The video antenna of a small quadcopter stands on a thin stem, which a rigid socket would kink whenever the aircraft rolls onto its back. This piece goes between the two: it must hold the antenna upright in flight and give way in a tumble. The stem is 3.2 mm in diameter and straight for 58 mm above the socket's floor. The socket has a bore of 5.8 mm, is 10 mm deep and has a small lead-in at its mouth; both the stem and this piece stand on its floor.

In a tumble up to 3.4 N, the aircraft's weight, pushes across the antenna's tip, 81 mm above that floor. Both joints are made by hand and must come apart for a new antenna. The yearly need is 200, for outdoor use.

TPU bends and recovers, and its grip on stem and socket needs no glue, so a worn antenna can be pulled out. The shape is a plain tube, so I saw it from 6 x 3 mm stock with no further work.

Each diameter is 0.2 mm tight: the 3 mm bore stretches over the 3.2 mm stem, and the 6 mm outside is squeezed into the 5.8 mm socket. That leaves 1.3 mm of soft wall round the stem at the socket's mouth, so the stem can tip a little there instead of bending over a hard edge.

The length is 35 mm. Ten millimetres sit in the socket, and the other 25 support the stem above it and spread the bend. The tube stops well short of the top of the straight stem, so the upper part stays thin and light.

The part in CadQuery (millimetres):

```python
"""Mast tube. It grips the antenna's stem by 0.2, is gripped by as much, and bends when the aircraft turns over."""

import cadquery as cq

MAST_TUBE_D = 6
MAST_TUBE_BORE = 3
MAST_TUBE_TOP = 38
MAST_FLOOR = 3
bore = MAST_TUBE_BORE
outside = MAST_TUBE_D
height = MAST_TUBE_TOP - MAST_FLOOR

ring = cq.Workplane("XY").circle(outside / 2).circle(bore / 2).extrude(height)

result = ring
```
